A gearbox hangs on two crossed tilt axes, ±3° each, and this piece joins them. The axes x and y meet at its centre, the datum.

It carries four ground pins, their shanks 16 mm thick and 20 mm long, pointing out along ±x from 68 mm and along ±y from 28 mm. Bearing lugs stand beyond: one pair fills x 70 to 90 over y ±30, the other y 30 to 50 over x ±27, on both sides of the centre.

Two actuators push vertically on M10 studs with 22 mm hexagon collars. One collar seats at x 68, y −125, facing +x; the other at x −125, y −63, facing −y. Each force acts 11 mm outside its seat: 2.4 kN rated, 3.2 kN peak.

It lives under a hood in damp, dusty air. Make it for 400 a year.

All the pins and studs lie in one plane, so a single plate can hold them. It is laser cut from 25 mm S355, which leaves 4.5 mm above and below a 16 mm pin bore, and zinc plated.

The body is a cross with arms 32 mm wide. Two levers, 22 mm wide, lead from it to the studs. One runs straight along −y. The other first goes down beside the lugs and then turns out along −x, passing the x lug with 11 mm to spare.

At peak the straight lever sees 3.2 kN × 109 mm at its root, or 152 MPa on 22 × 25 mm, and about 159 with the twist from its offset stud. The bent one is twisted more, and comes to about 165 MPa. Both are under half the steel's yield.

The pin bores are reamed 21.5 mm deep in a jig, so that opposite pins line up. The M10 threads run right through the 22 mm levers, whose outer edges give the collars their seats. The laser leaves the edge of so thick a plate some tenths of a millimetre out of square, and a collar that rocked on it would let the force bend the stud in its thread. So the blank is cut with 1 mm to spare at both seats, and they are milled square to the threads, down to x 68 and y −63.

The part in OpenSCAD (millimetres):

```openscad
// Cross.

$fn = 96;

LEVER_ARM = 125;
CROSS_T = 25;
CROSS_X = 68;
CROSS_Y = 28;
CROSS_ARM = 22;
CROSS_REACH = 140;
TRUNNION_SHANK = [16, 20];
EAR_Y = 63;
TAP = 10;
DRILL_POINT = 0.5 / tan(59);
eps = 1;

inner = CROSS_X - CROSS_ARM;
web = 16;
stub = 16;
shape = [
    [CROSS_X, -CROSS_REACH, 3], [CROSS_X, web, 2],
    [stub, web, 5], [stub, CROSS_Y, 2], [-stub, CROSS_Y, 2], [-stub, web, 5],
    [-CROSS_X, web, 2], [-CROSS_X, CROSS_ARM - EAR_Y, 6],
    [-CROSS_REACH, CROSS_ARM - EAR_Y, 3], [-CROSS_REACH, -EAR_Y, 3],
    [-inner, -EAR_Y, 12], [-inner, -web, 8],
    [-stub, -web, 5], [-stub, -CROSS_Y, 2], [stub, -CROSS_Y, 2], [stub, -web, 5],
    [inner, -web, 8], [inner, -CROSS_REACH, 3]
];

function xy(p) = [p[0], p[1]];
function unit(v) = v / norm(v);

// The arc that rounds the square corner b between its neighbours a and c.
function corner(a, b, c) =
    let (u = unit(xy(a) - xy(b)), v = unit(xy(c) - xy(b)), r = b[2], n = $fn / 4)
    [for (i = [0 : n])
        let (t = 90 * i / n)
        xy(b) + r * (u * (1 - sin(t)) + v * (1 - cos(t)))];

// A face through square corners [x, y, radius].
module outline(points) {
    n = len(points);
    polygon([for (i = [0 : n - 1])
        each corner(points[(i + n - 1) % n], points[i], points[(i + 1) % n])]);
}

// A blind hole along +z with a drill point.
module drill(d, deep) {
    rotate_extrude()
        polygon([[0, -eps], [d / 2, -eps], [d / 2, deep], [0, deep + d * DRILL_POINT]]);
}

// A tapped hole through an arm, along +z.
module tapped() {
    translate([0, 0, -eps])
        cylinder(d = TAP, h = CROSS_ARM + 2 * eps);
}

difference() {
    translate([0, 0, -CROSS_T / 2])
        linear_extrude(CROSS_T)
            outline(shape);

    // trunnions
    for (t = [[0, CROSS_X], [180, CROSS_X], [90, CROSS_Y], [270, CROSS_Y]])
        rotate([0, 0, t[0]])
            translate([t[1], 0, 0])
                rotate([0, -90, 0])
                    drill(TRUNNION_SHANK[0], TRUNNION_SHANK[1] + 1.5);

    translate([CROSS_X, -LEVER_ARM, 0])
        rotate([0, -90, 0])
            tapped();
    translate([-LEVER_ARM, -EAR_Y, 0])
        rotate([-90, 0, 0])
            tapped();
}
```
